This is the upright wall of a crystal growth chamber: 5e-11 mbar inside, air outside, baked at 200 °C. Make 12 a year.

Datum: centre of the lower rim, where a half-ball head 480 mm across joins. 0° points to the wafer transfer; angles run anticlockwise from above.

- Top: the lid flange's socket, 480.2 mm across, has its floor 388 up. The lid presses down with 17 kN.
- Inside: a cold tank 434 mm across must hang free.
- At 180°: a pump duct, 260 × 316 mm inside, centred 190 up, from which the chamber's 350 kg hang.
- Level tubes (diameter; angle; height): 152.4; 0°; 85. 101.6; −107°; 75. 70; −75°; 62. 70; −136°; 70. 38.1; 127.5°; 40. 38.1; 110°; 270.
- Tubes aimed at the wafer, 100 up on the axis: 38.1 at 73°, falling outward by 2.5°; 70 at −45°, rising by 15°.

Ultra-high vacuum and repeated bakes ask for clean, weldable stainless steel, so the wall is 304L. It is rolled from 5 mm plate to 480 mm outside and 388 mm long, and electropolished with its chamber. The 470 mm bore leaves 18 mm round the cold tank.

Air causes only 0.1 × 240 / 5 = 5 MPa. In the bake, at 200 °C, 304L yields at about 120 MPa, so the plain cylinder would yield at 120 × 5 / 240 = 2.5 MPa, before buckling, 25 times the air's pressure. That margin is there for the openings. About 80 mm up they take away nearly half the ring, and the lid's 17 kN still gives only about 4 MPa in the rest.

The holes are bored after rolling, since rolling would pull them oval and off their angles. Each is 0.2 mm larger than its tube, a close gap for welding.

The duct's window is 240 × 296 mm. This leaves a 10 mm land inside the duct's walls for the weld that carries the chamber, and corners of radius 30 avoid notches.

CAD program (CadQuery, mm):

```python
"""Chamber shell."""

from math import cos, radians, sin
import cadquery as cq

CF = {16: 19.05, 25: 25.4, 40: 38.1, 63: 70, 100: 101.6, 160: 152.4, 200: 203.2}  # tube diameter of each flange size
SOCKET = 6
WELD_GAP = 0.2
STUBS = {25: 52, 40: 52, 63: 60, 100: 36, 160: 49}  # the tubes of the short ports, which are one piece with their flanges
MOUNT_Z = 1460
CHAMBER_R, CHAMBER_WALL, SEAM_Z = 240, 5, 1270  # the head is a half ball about the seam's centre
LID_THICK = 29
LID_Z = 1675
LID_SOCKET = 12
TRANSFER_Z, WAFER_Z = 1355, 1370
DUCT_W = 280
DUCT_Z = (1292, 1628)
DUCT_WALL = 10
DUCT_WINDOW = (DUCT_W - 2 * DUCT_WALL - 20, DUCT_Z[1] - DUCT_Z[0] - 2 * DUCT_WALL - 20, 30)  # width, height, corner
GUN_AZIMUTH, GUN_GRAZING = 73, 2.5  # the electron beam rises to the wafer; under 1.7 degrees the lip of the wafer's seat would shade its centre
GATE_X = 304
X = cq.Vector(1, 0, 0)
Z = cq.Vector(0, 0, 1)


def heading(azimuth, rise=0):
    """The unit vector at that angle from +x and above the horizontal."""
    return cq.Vector(cos(radians(azimuth)) * cos(radians(rise)), sin(radians(azimuth)) * cos(radians(rise)), sin(radians(rise)))


def port(size, start, way, reach, length=None):
    """Flange, its sealing plane looking outward, length of its tube."""
    return size, cq.Plane(start + way * reach, normal=way), length or STUBS[size]


WAFER_CENTRE = Z * WAFER_Z
HEAD_CENTRE = Z * SEAM_Z
SHELL_PORTS = {
    "transfer": port(160, Z * TRANSFER_Z, X, GATE_X, 76),
    "screen": port(100, Z * 1345, heading(GUN_AZIMUTH - 180), 270),
    "gun": port(40, WAFER_CENTRE, heading(GUN_AZIMUTH, -GUN_GRAZING), 290),
    "spare": port(63, Z * 1332, heading(-75), 296),
    "view": port(63, WAFER_CENTRE, heading(-45, 15), 303),
    "side view": port(63, Z * 1340, heading(-136), 296),
    "flux": port(40, Z * 1310, heading(127.5), 290),
    "roughing": port(40, Z * 1540, heading(110), 290),
}


def port_hole(size, face, length, origin):
    """Opening for the tube of that port, in a wall whose own origin lies at that point of the machine."""
    return (
        cq.Workplane(cq.Plane(face.origin - origin, normal=face.zDir))
        .circle((CF[size] + WELD_GAP) / 2)
        .extrude(-(SOCKET + length + 6))
    )


shell = (
    cq.Workplane("XY")
    .circle(CHAMBER_R)
    .circle(CHAMBER_R - CHAMBER_WALL)
    .extrude(LID_Z - LID_THICK + LID_SOCKET - SEAM_Z)
)
for size, face, length in SHELL_PORTS.values():
    shell = shell.cut(port_hole(size, face, length, HEAD_CENTRE))

window = (
    cq.Workplane("YZ", origin=(0, 0, MOUNT_Z - SEAM_Z))
    .rect(*DUCT_WINDOW[:2])
    .extrude(-(CHAMBER_R + 10))
    .edges("|X")
    .fillet(DUCT_WINDOW[2])
)

result = shell.cut(window)
```
